In each track drive of a robot, a hollow rotating member carries a gear's torque, up to 17.5 N m when a brake holds, out to two belt pulleys. A separate 20 mm shaft turns inside it, in flanged bushes 23 mm outside and 21.5 long with 1.5 mm flanges, behind a 28 × 4 mm lip seal at the outer end. Gear, bearings, seal ring and pulleys have 35 mm bores. From the gear's inner face the row is: gear 0 to 29 mm, bearings 29 to 39 and 61 to 71 with a spacer between their inner rings, seal ring to 82, washer to 84, two plastic pulley hubs to 140, washer and disc spring to 144, and an M35 × 1.5 locknut to 153. It works outdoors in wet and grit; 80 are needed a year.

Between the 23 mm bushes and the 35 mm bearings there is a 6 mm wall, and keyseats 3.5 mm deep leave 2.5 mm of it. That thin floor calls for 7075-T6, hard-anodised against grit. The brake's torque puts 1,000 N on a key, about 20 MPa on the side of the gear's seat.

The sleeve is 158 mm long. A 41 mm flange, 3 mm thick, stops the gear, and the locknut clamps everything against it. The outside is 35.01 mm as far as the outer bearing, for a firm seat, and 34.96 beyond it, so that pulleys slide on by hand.

The bore is reamed first and the outside turned afterwards on a centre, to keep them true to each other. The outer end opens to 28 mm for 6 mm, which takes the bush's flange and the seal. Gear and pulleys have 6 mm keyseats 20 and 50 mm long, in one line.

CAD program (CadQuery, mm):

```python
"""Drive sleeve. z = 0 is the flange's free face, and the gear's inner face lies at z = 3. A size that ends in _X is a distance along the axle from the robot's centre line."""

import cadquery as cq

EDGE = 0.5  # lead-in chamfers
SLIP = 0.04  # comes off a shaft that slides into its bore
PULLEY_W = 56
PULLEY_HUB_L = 28
PULLEY_GAP = 5  # the hub stands out this far
MAIN_X = 229  # middle of a main belt
PULLEY_X = MAIN_X + PULLEY_W / 2 + PULLEY_GAP  # where the main and the root pulley meet
HULL_W = 366
PLATE = 8
WALL_X = HULL_W / 2 - PLATE  # inner face of the side plates
BEARING_ID = 35
BEARING_W = 10
SEAL_RING_L = 11
THRUST_T = 2
THRUST_X = (PULLEY_X - PULLEY_HUB_L - THRUST_T, PULLEY_X + PULLEY_HUB_L)
HUB_SPRING = (54, 35.5, 1.5, 2)  # outside, bore, thickness and fitted height; it follows the hubs as they shrink in frost
SEAL_RING_X = THRUST_X[0] - SEAL_RING_L
HOUSING_X = WALL_X + 1
HOUSING_LIP = 3
BEARING_X = (HOUSING_X + HOUSING_LIP, SEAL_RING_X - BEARING_W)
NUT_W = 9
NUT_X = THRUST_X[1] + THRUST_T + HUB_SPRING[3]
SLEEVE_END = NUT_X + NUT_W + 2
SLEEVE_FLANGE_D, SLEEVE_FLANGE_T = 41, 3
BUSH_D = 23
SHAFT_SEAL_D = 28
SHAFT_SEAL_BORE = 6
KEY_W = 6
KEY_SEAT = 3.5
LONG_KEY = 50
SHORT_KEY = 20
GEAR_X = 150
DRIVE_SLEEVE_X = GEAR_X - SLEEVE_FLANGE_T
GEAR_KEY_X = (GEAR_X + BEARING_X[0]) / 2


def sleeve_steps(start):
    """Outside and inside of a sleeve that begins at this station: k5 under the bearings, a slip fit under the pulleys."""
    length = SLEEVE_END - start
    outside = [(SLEEVE_FLANGE_D, SLEEVE_FLANGE_T), (BEARING_ID + 0.01, SEAL_RING_X - start), (BEARING_ID - SLIP, length)]
    return outside, [(BUSH_D, length - SHAFT_SEAL_BORE), (SHAFT_SEAL_D, length)]


def skin(steps, way=1, edge=EDGE):
    """The (radius, z) corners of a stepped shaft (way 1) or bore (way -1), with its sharp edges chamfered."""
    radii, ends = [d / 2 for d, _ in steps], [0] + [z for _, z in steps]
    corners = []
    for k, r in enumerate(radii):
        for other, z, inward in ((k - 1, ends[k], 1), (k + 1, ends[k + 1], -1)):
            proud = way * (r - radii[other]) if 0 <= other < len(radii) else 2 * edge
            corners += [(r - way * edge, z), (r, z + inward * edge)][::inward] if edge and proud >= 2 * edge else [(r, z)]
    return corners


def half_section(outside, inside, edge=EDGE):
    """The section that a turned piece is revolved from."""
    bore = skin(inside, -1, edge)
    return cq.Workplane("XZ").polyline(skin(outside, 1, edge) + bore[::-1]).close()


def keyseat(diameter, z, length, width=KEY_W, depth=KEY_SEAT):
    """A round-ended keyseat on the +x side of a shaft."""
    seat = cq.Plane(origin=(diameter / 2 - depth, 0, z), xDir=(0, 0, 1), normal=(1, 0, 0))
    return cq.Workplane(seat).slot2D(length, width).extrude(depth + 1)


result = (
    half_section(*sleeve_steps(DRIVE_SLEEVE_X))
    .revolve(360, (0, 0, 0), (0, 1, 0))
    .cut(keyseat(BEARING_ID, GEAR_KEY_X - DRIVE_SLEEVE_X, SHORT_KEY))
    .cut(keyseat(BEARING_ID, PULLEY_X - DRIVE_SLEEVE_X, LONG_KEY))
)
```
